- Joins two bellows sections of a therapy glove's air chain and ties them to the cloth on the back of a finger.
- Datum: the cloth's surface under the collar's middle. The chain's axis runs 11.5 above it.
- From each side comes a soft neck, 14 outside and 2.6 to 3.3 long, to be held airtight. The folds begin 4 from the middle; their air way is 8.8 wide.
- Two 3 mm studs, 6 apart across the finger, come up through the cloth at the middle. They reach 1.8 to 2.4 above it and take cement.
- Air at 1.5 bar. The chain pushes with 23 N, and on a bent finger this lifts the collar off the cloth with up to 27 N.
- 460,000 a year.

At 460,000 a year this must drop out of a mould ready to glue, so it is PC-ABS, parted across its middle and the same on both sides. A slide under the sole forms the stud holes.

The ring is 17 across and 8 long, which fills the space between the folds. Each socket is 3.4 deep and, behind a mouth that flares to 14.8 over the first 0.4, tapers from 14.2 to 13.8: the narrow end centres the neck and the wide end leaves room for adhesive. A web of 1.2 separates the necks, with a 10 mm hole that doesn't throttle the 8.8 air way.

Below the ring stands a pedestal 12 wide, narrowing to 6.5 long on the cloth. Its sole is 1.8 thick with two 3.1 holes. A pocket runs through above the sole and keeps the walls even; it is at least 1.3 high over the studs, so the longest tips have room. The 27 N of lift puts 1.9 MPa in the studs. The rim has 27 shallow flutes, none where the pedestal joins it.

CAD program (CadQuery, mm):

```python
"""Collar. The origin is on the chain's axis at the collar's middle; Z runs along the chain, and the cloth's surface is at Y = -11.5."""

import math
import cadquery as cq

RING_D, RING_L = 17, 8
FLUTES, FLUTE_W, FLUTE_DEEP = 36, 0.6, 0.3
FOOT_W, FOOT_WALL, FOOT_L = 12, 1.8, 6.5  # a collar's pedestal narrows to this length on the cloth
STUD_D, STUD_PITCH, STUD_PLAY, STUD_LEAD = 3, 6, 0.1, 0.3  # two studs pass through punched, heat-sealed holes and are cemented in each sole
RISE = 11.5  # the chain's axis above the cloth
NECK_D = 14
SEAT_D, SEAT_END_D = NECK_D + 0.2, NECK_D - 0.2  # the tapered socket centres the neck's end and leaves room for adhesive
AIR_D, RING_WEB, RING_WALL = 10, 1.2, 1.2
DRAFT = 1
STUDS = [side * STUD_PITCH / 2 for side in (-1, 1)]


def ring_outline(rise, foot):
    flute = [(0, 0), (2 * FLUTE_DEEP, -FLUTE_W), (2 * FLUTE_DEEP, FLUTE_W), (0, 0)]
    outline = (
        cq.Sketch()
        .circle(RING_D / 2)
        .parray(RING_D / 2 - FLUTE_DEEP, 0, 360, FLUTES)
        .polygon(flute, mode="s")
        .reset()
        .push([(0, -rise / 2)])
        .rect(foot, rise)
        .reset()
        .clean()
    )
    return outline.faces().val().outerWire()


def ring_body(rise, foot, z0, z1):
    """The fluted ring on its pedestal, with draft from z0 to z1."""
    outline = ring_outline(rise, foot)
    narrow = outline.scale(1 - 2 * abs(z1 - z0) * math.tan(math.radians(0.8 * DRAFT)) / RING_D)
    ring = cq.Solid.makeLoft(
        [outline.moved(cq.Location((0, 0, z0))), narrow.moved(cq.Location((0, 0, z1)))], True
    )
    return cq.Workplane(obj=ring)


def foot_core(rise, z0, z1):
    """Cores out a pedestal, between its sole and the ring."""
    sections = []
    for z, less in ((z0, 0), (z1, abs(z1 - z0) * math.tan(math.radians(DRAFT)))):
        x = FOOT_W / 2 - RING_WALL - less
        bottom = -(rise - FOOT_WALL - less)
        r = SEAT_D / 2 + RING_WALL + less
        y = -math.sqrt(r**2 - x**2)
        sections.append(
            cq.Workplane("XY", origin=(0, 0, z))
            .moveTo(-x, bottom)
            .lineTo(x, bottom)
            .lineTo(x, y)
            .threePointArc((0, -r), (-x, y))
            .close()
            .val()
        )
    return cq.Workplane(obj=cq.Solid.makeLoft(sections, True))


def stud_seat(x):
    """A hole through the sole, with its lead-in."""
    r, deep = (STUD_D + STUD_PLAY) / 2, FOOT_WALL + 0.2
    return (
        cq.Workplane("XY", origin=(x, -RISE, 0))
        .polyline([(0, -0.1), (r + STUD_LEAD + 0.1, -0.1), (r, STUD_LEAD), (r, deep), (0, deep)])
        .close()
        .revolve(360, (0, 0, 0), (0, 1, 0))
    )


def neck_seat(bore):
    """Half of the air way, and the socket for a bellows' neck. Polyurethane adhesive bonds the neck's outside, which its mould sizes; its bore touches nothing"""
    top, floor = RING_L / 2, RING_WEB / 2
    return (
        cq.Workplane("XZ")
        .polyline([
            (0, 0),
            (bore / 2, 0),
            (bore / 2 + 0.05, floor),
            (SEAT_END_D / 2, floor),
            (SEAT_END_D / 2 + 0.03, (floor + top) / 2),
            (SEAT_D / 2, top - 0.4),
            (SEAT_D / 2 + 0.3, top),
            (SEAT_D / 2 + 0.3, top + 1),
            (0, top + 1),
        ])
        .close()
        .revolve(360, (0, 0, 0), (0, 1, 0))
    )


def make_collar():
    face = RING_L / 2
    slope = (
        cq.Workplane("YZ")
        .polyline([(-RING_D / 2, face), (-RISE, face), (-RISE, FOOT_L / 2)])
        .close()
        .extrude(FOOT_W, both=True)
    )
    collar = (
        ring_body(RISE, FOOT_W, 0, face)
        .cut(neck_seat(AIR_D))
        .cut(foot_core(RISE, face, 0))
        .cut(slope)
        .mirror("XY", union=True)
    )
    for x in STUDS:
        collar = collar.cut(stud_seat(x))
    return collar


result = make_collar()
```
